A cryopump's cold head is lowered into the vessel through a neck. Your part ends that neck and seals against the cold head. Datum: the joint face on top, the axis, and +y toward the motor.

The neck is a 304 tube, 124 mm outside and 118 mm inside, ending 8 mm below the face; that joint is permanent. The cylinder to be lowered is 112 mm across at its widest.

The cold head's flange is 180 mm across and flat underneath, with a spigot of 139.9 mm reaching 5 mm down. It has eight M6 threads on a 168 mm circle, from 22.5° in steps of 45°. Two more M6 screws, at 84° and 96° on that circle, pass up from below into the drive. These two and six others hold the drive down against helium: 2.7 MPa x 6,000 mm² / 8 = 2 kN each.

Inside: 1e-8 mbar, and 80 °C when warmed. Yearly need: 300.

The flange has to centre the cold head, seal it and leave the neck's full 118 mm open for the cylinder. It is turned from thick 304 tube, which wastes less than solid bar and welds to the neck.

On top, a 140 mm recess, 5.5 mm deep, takes the spigot with 0.5 mm to spare below, so the flat faces meet first. Around it a step 150.8 mm across and 3 mm deep holds a 140 x 4 mm O-ring, squeezed by a quarter. Vacuum draws the ring onto the spigot, so the step needs no inner wall.

Underneath, a socket of 124.5 mm, 4 mm deep, locates the neck for welding. The 12 mm thickness leaves 2.5 mm between socket and recess.

Ten plain 6.6 mm holes pass the screws from below. They lie outside the O-ring, so none needs a seal. Under a 10 mm screw head, 2 kN on 44 mm² is 46 MPa.

The part in CadQuery (millimetres):

```python
"""Neck flange. Its underside is on z = 0, and the joint face on top is at z = 12."""

from math import cos, radians, sin
import cadquery as cq

CLEAR = {3: 3.4, 4: 4.5, 5: 5.5, 6: 6.6, 8: 9}
WELD_GAP = 0.5
EDGE = 0.5
CORD = 2
SQUEEZED = 0.75
SEAT_WIDTH = 1.35
WALL = 3
SOCKET = 4
NECK_D = 124
MOUNT_D = 180
MOUNT_PCD = 168
NECK_FLANGE_T = 12
NECK_RING, NECK_CORD, NECK_SPIGOT = 140, 4, 5
HEEL_SPREAD = 6


def polar(r, angle):
    return r * cos(radians(angle)), r * sin(radians(angle))


def circle_of(pcd, count, start=0):
    return [polar(pcd / 2, start + 360 * k / count) for k in range(count)]


MOUNT_HOLES = circle_of(MOUNT_PCD, 8, 22.5)
HEEL_HOLES = [polar(MOUNT_PCD / 2, 90 + way) for way in (-HEEL_SPREAD, HEEL_SPREAD)]


def seat_d(ring, cord=CORD):
    return round(ring + 2 * SEAT_WIDTH * cord, 1)


def ring_seat(body, ring, cord=CORD):
    """A recess in which the mating face squeezes an O-ring by a quarter."""
    return body.faces(">Z").workplane().circle(seat_d(ring, cord) / 2).cutBlind(-SQUEEZED * cord)


part = (
    cq.Workplane("XY")
    .circle(MOUNT_D / 2)
    .extrude(NECK_FLANGE_T)
    .faces(">Z")
    .edges()
    .chamfer(1)
    .faces(">Z")
    .workplane()
    .hole(NECK_D - 2 * WALL)
    .faces("<Z")
    .workplane()
    .circle((NECK_D + WELD_GAP) / 2)
    .cutBlind(-SOCKET)
    .faces(">Z")
    .workplane()
    .circle(NECK_RING / 2)
    .cutBlind(-(NECK_SPIGOT + EDGE))
)
part = ring_seat(part, NECK_RING, NECK_CORD)
part = part.faces(">Z").workplane().pushPoints(MOUNT_HOLES + HEEL_HOLES).hole(CLEAR[6])

result = part
```
